Please design the wheel that turns our press's crankshaft. A 20-tooth spur pinion drives it at 4.65:1: module 12, 20 degrees, axes 678 mm apart, 0.8 mm backlash shared equally.

Axial positions count from the crankshaft's shoulder. The pinion's teeth run from 5 to 195 mm. The wheel's seat is 240 mm across, plain for 22 mm, then cut with 16 straight splines 22 mm wide and 218 mm across their roots. The seat ends at 198 mm, and a 300 mm end plate must clamp the wheel against the shoulder.

The crankshaft makes 60 turns a minute, and the clutch can put 169 kN m into it at any stroke. The closed case is sprayed with oil and leaves 610 mm radius. The wheel is lowered in through an opening of 1,240 x 215 mm. Quantity: 24 a year.

A ratio of 4.65 on 20 teeth gives 93 teeth and a pitch diameter of 1,116 mm. The tooth force is 169 kN m / 0.558 m = 303 kN, so I chose 42CrMo4 with hobbed, induction-hardened teeth. They are 180 mm wide and end 5 mm inside the pinion's at each side, so small axial play costs no contact. Each is 18.45 mm thick at the pitch circle, 0.4 mm under half the pitch, which is its share of the backlash; at 18.65 mm it would give only 0.2 mm. The pinion's teeth need the same thickness, so I've asked its designer to bring them down from 18.65 to 18.45 mm. Without that the pair has only 0.6 mm.

The blank is a steel casting from a foam pattern, which needs no permanent tooling for 24 a year. A 60 mm web with six 170 mm holes joins rim and hub. That brings the wheel to about 670 kg, roughly half a plain disc.

The hub is 200 mm long. It stands 2 mm beyond the shaft, so the end plate clamps the hub, and it still passes the 215 mm opening. A ground 240 mm bore, 25 mm deep, centres the wheel. The broached splines bear only on their flanks: 169 kN m / 0.115 m over 16 x 10 x 173 mm is 53 N/mm².

The part in CadQuery (millimetres):

```python
"""Main gear, about the y axis; the crankshaft's shoulder is at y = 350. Its flanks are induction hardened to 50 HRC."""

import math
import cadquery as cq

SLIP_FIT = 0.04
KEY_PLAY = 0.3  # over the backs of the shaft's splines
SPLINE_ROOT_GAP, SPLINE_PILOT = 1, 25  # splines bear on their flanks; a plain length of the seat centres the hub
GEAR_SEAT_D, GEAR_HUB_D, GEAR_HUB_Y = 240, 380, (350, 550)
GEAR_SPLINE = (16, 220, 22)
MODULE = 12
GEAR_TEETH = 93
BACKLASH = 0.8  # of the pair; the teeth of each gear are thinner by half of it
PRESSURE_ANGLE = 20
GEAR_Y, GEAR_WEB_Y, GEAR_RIM_D = (360, 540), (420, 480), 980
GEAR_HOLE_D, GEAR_HOLE_CIRCLE = 170, 680
HOB_CORNER = 0.2


def across(station):
    """A workplane across the y axis; its normal is -y, so a negative extrusion runs towards +y."""
    return cq.Workplane("XZ", origin=(0, station, 0))


def boss(span, diameter):
    return across(span[0]).circle(diameter / 2).extrude(span[0] - span[1])


def splined_bore(shaft_d, spline, span):
    count, root_d, width = spline
    floor, mouth = shaft_d / 2 + KEY_PLAY, root_d / 2 - 2 * SPLINE_ROOT_GAP
    grooves = (
        across(span[0])
        .polarArray((floor + mouth) / 2, 0, 360, count)
        .rect(floor - mouth, width + SLIP_FIT)
        .extrude(span[0] - span[1])
    )
    pilot = boss((span[0], span[0] + SPLINE_PILOT), shaft_d)
    return boss(span, root_d).union(pilot).union(grooves)


def involute_teeth(module, teeth, backlash, span, first=0):
    """An involute wheel, 2.25 modules deep, with the root curve that a hob leaves; the middle of a tooth lies at the angle first."""
    pitch, angle, corner = module * teeth / 2, math.radians(PRESSURE_ANGLE), HOB_CORNER * module
    base, root, tip, sunk = pitch * math.cos(angle), pitch - 1.25 * module, pitch + module, 1.25 * module - corner
    half = (math.pi * module - backlash) / 4
    curve, flank = [], []  # radius, and angle from the tooth's middle
    for lean in (k / 7 * (math.pi / 2 - angle) for k in range(8)):
        side, up = sunk * math.tan(lean) + corner * math.sin(lean), pitch - sunk - corner * math.cos(lean)
        rolled = half + corner / math.cos(angle) + sunk * (math.tan(angle) + math.tan(lean))
        curve.append((math.hypot(side, up), rolled / pitch - math.atan2(side, up)))
    for radius in (curve[-1][0] + (tip - curve[-1][0]) * (k / 5) ** 1.5 for k in range(1, 6)):
        roll = math.acos(base / radius)
        flank.append((radius, half / pitch + math.tan(angle) - angle - math.tan(roll) + roll))

    def polar(radius, turn):
        return cq.Vector(radius * math.cos(turn), span[0], radius * math.sin(turn))

    def spline(line, middle, side):
        return cq.Edge.makeSpline([polar(r, middle + side * turn) for r, turn in line])

    def arc(radius, *turns):
        return cq.Edge.makeThreePointArc(*[polar(radius, turn) for turn in turns])

    edges, step, land, foot = [], 2 * math.pi / teeth, flank[-1][1], curve[0][1]
    for middle in (math.radians(first) + k * step for k in range(teeth)):
        edges += [spline(line, middle, side) for side in (-1, 1) for line in (curve, curve[-1:] + flank)]
        edges.append(arc(tip, middle - land, middle, middle + land))
        edges.append(arc(root, middle + foot, middle + step / 2, middle + step - foot))
    profile = cq.Wire.assembleEdges(edges)
    return cq.Workplane(obj=cq.Solid.extrudeLinear(profile, [], cq.Vector(0, span[1] - span[0], 0)))


gear = involute_teeth(MODULE, GEAR_TEETH, BACKLASH, GEAR_Y, first=-90 + 180 / GEAR_TEETH)
for web, face, floor in zip(GEAR_WEB_Y, GEAR_Y, (">Y", "<Y")):
    recess = across(face).circle(GEAR_RIM_D / 2).circle(GEAR_HUB_D / 2).extrude(face - web)
    gear = gear.cut(recess.faces(floor).edges().fillet(25))

holes = (
    across(GEAR_Y[0])
    .polarArray(GEAR_HOLE_CIRCLE / 2, 30, 360, 6)
    .circle(GEAR_HOLE_D / 2)
    .extrude(GEAR_Y[0] - GEAR_Y[1])
)

result = (
    gear.union(boss(GEAR_HUB_Y, GEAR_HUB_D))
    .cut(splined_bore(GEAR_SEAT_D, GEAR_SPLINE, GEAR_HUB_Y))
    .cut(holes)
)
```
